The parcel bay of a small van needs a wall at its rear end, to keep parcels off the outer skin and its wiring.

Datum: the floor's top face and the bay's middle plane.

- Floor: aluminium sheet
- Ceiling: aluminium sheet, underside at 990 mm
- Sides of the bay: 922 mm apart near the floor and 871 mm at the ceiling, narrowing evenly
- Fixing to floor and ceiling only; no screw heads where parcels slide
- Load: up to 1.25 kN from parcels when the van pulls away uphill, spread over the wall
- Wet parcels, occasional washing
- One a van, 1,500 vans a year

Adhesive avoids screw heads, but it needs some width to hold on to. So the wall is a sheet with a 22 mm flange bent inward at top and bottom; one lies on the floor, the other under the ceiling.

Even with nothing behind the wall, each flange would take only half of the 1.25 kN. Spread over roughly 900 by 20 mm of adhesive that is about 0.035 MPa in shear, very little for a structural bond.

I use 1.5 mm aluminium 5052-H32, which bends without cracking and stands up to washing. Such a thin wall will bow when parcels lean on it, and held at floor and ceiling alone it would be too weak: even with both flanges held stiff, 1,250 N x 990 mm / 12 is 103 N m, which on a sheet 893 mm wide and 1.5 mm thick gives about 310 MPa, and this alloy yields below 200 MPa. It would stay bent, press on the wiring and pry at the adhesive. So I ask the body frame's designer for two steel box rails, 30 x 30 x 1.5 mm, across the van against the wall's back, with their middles 330 and 660 mm above the floor; the frame doesn't have them yet. The wall's back stays flat for them; it leans on them and isn't fixed to them, and no van should carry parcels without them. They have a plate at each end and are bolted between the rear posts once the wall is in, not welded there beforehand: this wall and the bay's other linings come in from behind, between those posts. Each span of 330 mm then carries 417 N, and the largest moment is about 417 N x 330 mm / 10, or 14 N m. The stress falls to about 40 MPa and the bow to about 6 mm, which I accept for the weight.

The outline is laser cut before bending. It tapers from 919 mm at the floor to 868 mm at the ceiling, leaving about 1.5 mm at each side so that it can be put in without scraping. The finish is powder coat.

The part in CadQuery (millimetres):

```python
"""End liner. z is measured from the ground: the floor's top face is at z = 583. The bay's middle plane is y = 0, and the flanges point forward, to +x.
The wall's back, x = 0, needs two rails to lean on, with their middles at z = 913 and 1243; the body frame doesn't have them yet."""

from math import radians, tan
import cadquery as cq

SKIN = 3
BOND = 0.1
WAIST_Y, WAIST_Z, LEAN = 524, 660, 1.5  # the sides are planes that lean in
RAIL = (40, 80, 3)
RAIL_Z = 510
RAIL_TOP = RAIL_Z + RAIL[1] / 2
POST = (30, 30, 1.5)
POST_DEPTH = SKIN + BOND + POST[0] * 1.5
FLOOR_Z = RAIL_TOP + POST[1]
BOW_Z = 1590
LINER_T = 1.5


def half_width(z):
    return WAIST_Y - (z - WAIST_Z) * tan(radians(LEAN))


BOW_UNDER = BOW_Z - POST[1] / 2
LINER_DEPTH = POST_DEPTH + POST[0] / 2 + BOND
FLOOR_T = 3
CEILING_Z = BOW_UNDER - BOND - LINER_T


def end_wall(t):
    """Its flanges are bonded to the floor and the ceiling."""
    z0, z1 = FLOOR_Z + FLOOR_T + BOND / 2, CEILING_Z - BOND / 2
    outside = (
        cq.Workplane("XY", origin=(0, 0, z0))
        .box(22, 2 * WAIST_Y, z1 - z0, centered=(False, True, False))
        .edges("|Y and <X")
        .fillet(2 * t)
    )
    inside = (
        cq.Workplane("XY", origin=(t, 0, z0 + t))
        .box(22, 2 * WAIST_Y + 2, z1 - z0 - 2 * t, centered=(False, True, False))
        .edges("|Y and <X")
        .fillet(t)
    )
    low, high = (half_width(z) - LINER_DEPTH - LINER_T - 1.5 for z in (z0 + 10, z1))
    half = [(low, z0 - 1), (low, z0 + 10), (high, z1 - 10), (high, z1 + 1)]
    outline = (
        cq.Workplane("YZ", origin=(-1, 0, 0))
        .polyline(half + [(-y, z) for y, z in half[::-1]])
        .close()
        .extrude(24)
    )
    return outside.cut(inside).intersect(outline)


result = end_wall(LINER_T)
```
